- Closes a wound stator slot, so that no wire can reach the rotor or touch the iron at the mouth.
- Radii are from the motor's axis. The stator bore is at 13, and a 25 mm rotor turns in it at up to 4000 rpm.
- The slot's mouth is 1.4 mm wide and opens out between 13.6 and 14.2. From there the flanks diverge by 10° each.
- A 0.2 mm film liner covers the flanks from 14.2 outward; the space between its legs is 2.09 mm wide at 14.2. The liner is 47 mm long and stands 2.5 mm out of the 42 mm stack at each end.
- It goes in endwise after winding, past the end turns.
- Creepage from wire to iron must be over 2.5 mm. Class B heat, 200 V class.
- Yearly need: 180,000, at 18 a motor.

A solid stick would close the mouth but waste the slot's narrow part. A U of 0.25 mm PET film closes it and leaves the inside of the U for wire. The film also bends, so it can be threaded in under the end turns.

The round of the U faces the bore. Its crown lies at radius 13.5, half a millimetre back from the bore and well clear of the rotor. The legs run outward to radius 17.2, inside the liner's legs, which begin at 14.2. That 3 mm lap is the creepage path from wire to iron along the slot. At the ends the wedge is as long as the liner, 47 mm, so the 2.5 mm cuffs are closed all round too.

The film is die-cut to a rectangle and formed hot over a mandrel.

The part in CadQuery (millimetres):

```python
"""Slot wedge. A U of film that shuts the slot. It is as long as the liner, and its legs lap inside the liner's."""

import math
import cadquery as cq

SHEETS = 84
SHEET_T = 0.5
STACK = SHEETS * SHEET_T
SLOTS = 18
SLOT_R = 19.5
SLOT_END = 2.17
NECK_R = 14.2
SLOT_ANGLE = 360 / SLOTS
LINER_T, LINER_PLAY, CUFF, WEDGE_T, WEDGE_R, WEDGE_LAP = 0.2, 0.02, 2.5, 0.25, 14.6, 3  # cuffs and lap keep over 2.5 of creepage from wire to iron
LINED = LINER_T + 2 * LINER_PLAY


def polar(r, angle):
    return r * math.cos(math.radians(angle)), r * math.sin(math.radians(angle))


def flank(x, inset=0):
    """A point on the side of the slot that lies along x; the teeth have parallel sides."""
    half = math.radians(SLOT_ANGLE / 2)
    return x, (SLOT_END - inset - (SLOT_R - x) * math.sin(half)) / math.cos(half)


def nose_radius(inset):
    return SLOT_END - inset - (SLOT_R - WEDGE_R) * math.sin(math.radians(SLOT_ANGLE / 2))


def nose(inset, end):
    """The slot's narrow part, an inset within it: round toward the bore, with straight flanks out to the end."""
    dx, dy = polar(nose_radius(inset), 90 + SLOT_ANGLE / 2)
    x, y = flank(end, inset)
    return (
        cq.Workplane("XY", origin=(0, 0, -CUFF))
        .moveTo(WEDGE_R + dx, dy)
        .lineTo(x, y)
        .lineTo(x, -y)
        .lineTo(WEDGE_R + dx, -dy)
        .threePointArc((WEDGE_R - nose_radius(inset), 0), (WEDGE_R + dx, dy))
        .close()
    )


wedge = (
    nose(LINED, NECK_R + WEDGE_LAP)
    .extrude(STACK + 2 * CUFF)
    .cut(nose(LINED + WEDGE_T, SLOT_R).extrude(STACK + 2 * CUFF))
)

result = wedge
```
